This shell closes the outer side of a pool robot's handle arm and keeps a float from falling out. Datum: the float's axis at the arm's joint face; Z outward, Y up.

The float has a radius of 62 mm at Z = 7, 59 mm at Z = 20 and 52 mm at Z = 31, and its tip is at Z = 43.5. It pulls with about 4 N. The arm behind is a ring of 67 mm radius that runs down a 47 mm wide stem to a hub of 19 mm radius at Y = -238.5. There a 15.9 mm bush with a 23 mm head at Z = 5.5 passes through; the shell takes about 30 N of its load when the robot is lifted.

Within 105 mm of the bush the arm swings in a slot whose outer wall is at Z = 5.8. Two straps of the float's cage, each 48 mm wide, widen the ring to 76 mm radius at 46° and 134° from horizontal. Cored screw bosses wait in them at 71.5 mm radius, and in the stem at Y = -212. Sun, knocks, chlorinated water. 30,000 a year.

Two things shape it: a flat stem that clears the slot, and a cone that holds the float. Along the slot the outer face stays at about Z = 5.2, which leaves 0.6 mm, and a little less near the slot's ends. Above that it swells into a cone round an eye of 110 mm. The float is 124 mm across behind the eye, so it can't pass, and only its nose shows.

ASA, moulded 2.3 mm thick, withstands the sun. The part is cored from the joint side and parts at its rim, so it needs no slides. Three ribs cross the stem.

A 21 mm boss surrounds the bush and shares its load with the inner arm. Two long screws reach through hollow pillars beside the eye, where the float's pull arrives, and a short one near the bush closes the lower end. A 0.4 mm seam keeps the edges from fighting each other.

CAD program (build123d, mm):

```python
"""Arm shell. Z runs outward from the robot's middle, so the joint face, the brief's Z = 0, lies at 198 (SPLIT_X)."""

import functools
import math
from build123d import *

DRAFT = 0.012                 # least slope of a moulded face, 0.7 degrees
SEAM = 0.4                    # gap between two covers
CLEAR = {2.9: 3.2, 3.5: 3.9, 4.2: 4.6}
ARM_LENGTH = 238.5
SPLIT_X = 198
ARM_FACE_X = 203.2
HUB_R = 19
PIVOT_D = 16
RING_R = 67
STRAP_R = 76
EYE_X = 231
EYE_R = 55
EYE_LIP_X = 226
STRAPS = ((46, 24), (134, 24), (270, 21))    # direction and half width
STRAP_SCREW_R, STRAP_SEAT_X, ARM_SCREW_V, ARM_RIBS = 71.5, 221, -212, (-112, -149, -186)


def polar(r, degrees):
    return r * math.cos(math.radians(degrees)), r * math.sin(math.radians(degrees))


def outline(corners, inset=0.0):
    """A face through corners (u, v, radius), counter-clockwise, moved inward by inset."""
    points, bends = [Vector(c[0], c[1]) for c in corners], []
    for k, here in enumerate(points):
        before, after = (here - points[k - 1]).normalized(), (points[(k + 1) % len(points)] - here).normalized()
        turn = math.atan2(before.cross(after).Z, before.dot(after))
        here = here + Vector(0, 0, 1).cross(before + after) * (inset / (1 + before.dot(after)))
        r = max(corners[k][2] - math.copysign(1, turn) * inset, 0.4) if len(corners[k]) > 2 and corners[k][2] else 0
        reach = r * math.tan(abs(turn) / 2)
        bends.append((here - before * reach, before, here + after * reach, r))
    edges = []
    for k, (start, way, end, r) in enumerate(bends):
        edges.append(Edge.make_line(bends[k - 1][2], start))
        if r:
            edges.append(Edge.make_tangent_arc(start, way, end))
    return Face(Wire(edges))


def wrapped(circles, inset=0.0):
    """The loop that runs counter-clockwise round circles (u, v, radius); it passes a negative one on the other side."""
    rounds, runs = [(Vector(u, v), r - inset) for u, v, r in circles], []
    for (a, ra), (b, rb) in zip(rounds, rounds[1:] + rounds[:1]):
        heading = math.atan2((b - a).Y, (b - a).X) + math.asin((ra - rb) / (b - a).length)
        way, out = Vector(math.cos(heading), math.sin(heading)), Vector(math.sin(heading), -math.cos(heading))
        runs.append((a + out * ra, b + out * rb, way))
    edges = []
    for (start, end, way), following in zip(runs, runs[1:] + runs[:1]):
        edges += [Edge.make_line(start, end), Edge.make_tangent_arc(end, way, following[0])]
    return edges


def levels(corners, *steps, plane=Plane.XY):
    """Sections for a drafted loft: the outline at each (height, inset)."""
    return [plane.offset(height) * outline(corners, inset) for height, inset in steps]


def profile(*points, plane=Plane.XZ):
    """A section through points (r, z). A pair of points is an arc through the first to the second."""
    edges, here = [], points[0]
    for step in (*points[1:], points[0]):
        if isinstance(step[0], tuple):
            edges.append(Edge.make_three_point_arc(here, *step))
            here = step[1]
        elif step != here:
            edges.append(Edge.make_line(here, step))
            here = step
    return plane * Face(Wire(edges))


def post(d, z0, z1, draft=DRAFT):
    """A round boss or cored hole, d across at z0, that narrows toward z1."""
    tip = d / 2 - abs(z1 - z0) * draft
    return Solid.revolve(profile((0, z0), (d / 2, z0), (tip, z1), (0, z1)), 360, Axis.Z)


def block(x, y, z):
    (x0, x1), (y0, y1), (z0, z1) = sorted(x), sorted(y), sorted(z)
    return Solid.make_box(x1 - x0, y1 - y0, z1 - z0, Plane((x0, y0, z0)))


def rib(x, y, z0, z1):
    """A drafted rib over the ranges x and y, rooted at z0."""
    (x0, x1), (y0, y1) = sorted(x), sorted(y)
    faces = levels([(x0, y0), (x1, y0), (x1, y1), (x0, y1)], (z0, 0), (z1, abs(z1 - z0) * DRAFT))
    return Solid.make_loft([f.outer_wire() for f in faces], ruled=True)


STRAP_SCREWS = [polar(STRAP_SCREW_R, angle) for angle, _ in STRAPS[:2]]


def arm_outline(x, inset):
    """Ring, flanks, stem and hub of an arm."""
    loop = [(0, 0, RING_R), (-143.5, -124, -120), (0, -ARM_LENGTH, HUB_R), (143.5, -124, -120)]
    return Pos(0, 0, x) * Face(Wire(wrapped(loop, inset)))


def strap_corners():
    """The three straps of the float's cage, seen along its axis; the shell covers the upper two."""
    corners = []
    for (angle, half), (following, next_half), r in zip(STRAPS, STRAPS[1:] + STRAPS[:1], (9, 24, 24)):
        turn, gap = Rot(0, 0, angle), math.radians((following - angle) % 360)
        crotch = (next_half + half * math.cos(gap)) / math.sin(gap)
        for u, v, radius in ((90, -half, 0), (90, half, 0), (crotch, half, r)):
            corners.append((*tuple((turn * Pos(u, v)).position)[:2], radius))
    return corners


@functools.cache
def shell_form(inset, start):
    """The outer shell of an arm as a solid: a crowned stem that swells into the cone round the eye."""
    rows = ((-270, 0, 0.6), (-225, 0, 0.6), (-180, 0, 0.6), (-135, 0.3, 1.2), (-100, 6, 7), (-65, 17, 24), (-30, 27, 28))   # v, rise, sag at 70 out
    sections = []
    for v, rise, sag in rows:
        top = ARM_FACE_X + rise - inset * (1 + rise / 150)
        sections.append(profile((70, top - sag), ((0, top), (-70, top - sag)), (-70, 180), (70, 180), plane=Plane.XZ.offset(-v)))
    with BuildPart() as crown:
        loft(sections)
        revolve(profile((0, 190), (80.5 - inset * 1.15, 190), (EYE_R + 2.8 - inset * 1.15, EYE_X - inset * 0.01), (0, EYE_X - inset * 0.01)), Axis.Z)
        loft([arm_outline(start, inset), arm_outline(235, inset + 0.5)], ruled=True, mode=Mode.INTERSECT)
    with BuildPart() as straps:
        revolve(profile((0, start), (STRAP_R - inset, start), (STRAP_R - inset - 0.3, 214 - inset * 0.4),
                        ((68.6 - inset * 0.75, 222.8 - inset * 0.7), (EYE_R + 3.4 - inset, EYE_X - 2 - inset)), (0, EYE_X - 2 - inset)), Axis.Z)
        loft(levels(strap_corners(), (start - 1, inset), (235, inset + 0.5)), ruled=True, mode=Mode.INTERSECT)
        add(block((-90, 90), (-90, 0), (180, 240)), mode=Mode.SUBTRACT)
    with BuildPart() as part:
        add(crown.part)
        add(straps.part)
    return part.part


wall = 2.3
with BuildPart() as part:
    add(shell_form(0, SPLIT_X + SEAM))
    add(shell_form(wall, SPLIT_X - 1), mode=Mode.SUBTRACT)
    # a lip inside the eye holds the float
    revolve(profile((0, EYE_LIP_X), (EYE_R + 1.7, EYE_LIP_X), (EYE_R + 1.9, EYE_X - 0.1), (0, EYE_X - 0.1)), Axis.Z)
    add(post(2 * EYE_R + 0.4, EYE_X + 1, 222), mode=Mode.SUBTRACT)
    with BuildPart():    # ribs across the stem
        add([rib((-40, 40), (v - 0.8, v + 0.8), 206, SPLIT_X + SEAM + 0.6) for v in ARM_RIBS])
        add(shell_form(1, SPLIT_X), mode=Mode.INTERSECT)
    with Locations(*STRAP_SCREWS):
        add(Solid.revolve(profile((0, SPLIT_X), (3.2, SPLIT_X), (3.4, 214), (3.2, STRAP_SEAT_X), (0, STRAP_SEAT_X)), 360, Axis.Z))
        add(post(CLEAR[2.9] + 0.3, SPLIT_X, 230), mode=Mode.SUBTRACT)
        add(post(6.1, 230, STRAP_SEAT_X), mode=Mode.SUBTRACT)
    with Locations((0, -ARM_LENGTH)):
        add(post(PIVOT_D + 5, ARM_FACE_X - 1, SPLIT_X))
        add(post(PIVOT_D + 0.3, ARM_FACE_X + 1, SPLIT_X), mode=Mode.SUBTRACT)
    with Locations((0, ARM_SCREW_V)):
        add(post(10, ARM_FACE_X - 1, SPLIT_X))
        add(post(6.2, ARM_FACE_X + 1, SPLIT_X + 2.2), mode=Mode.SUBTRACT)
        add(post(CLEAR[2.9], SPLIT_X + 3, SPLIT_X), mode=Mode.SUBTRACT)

result = part.part
```
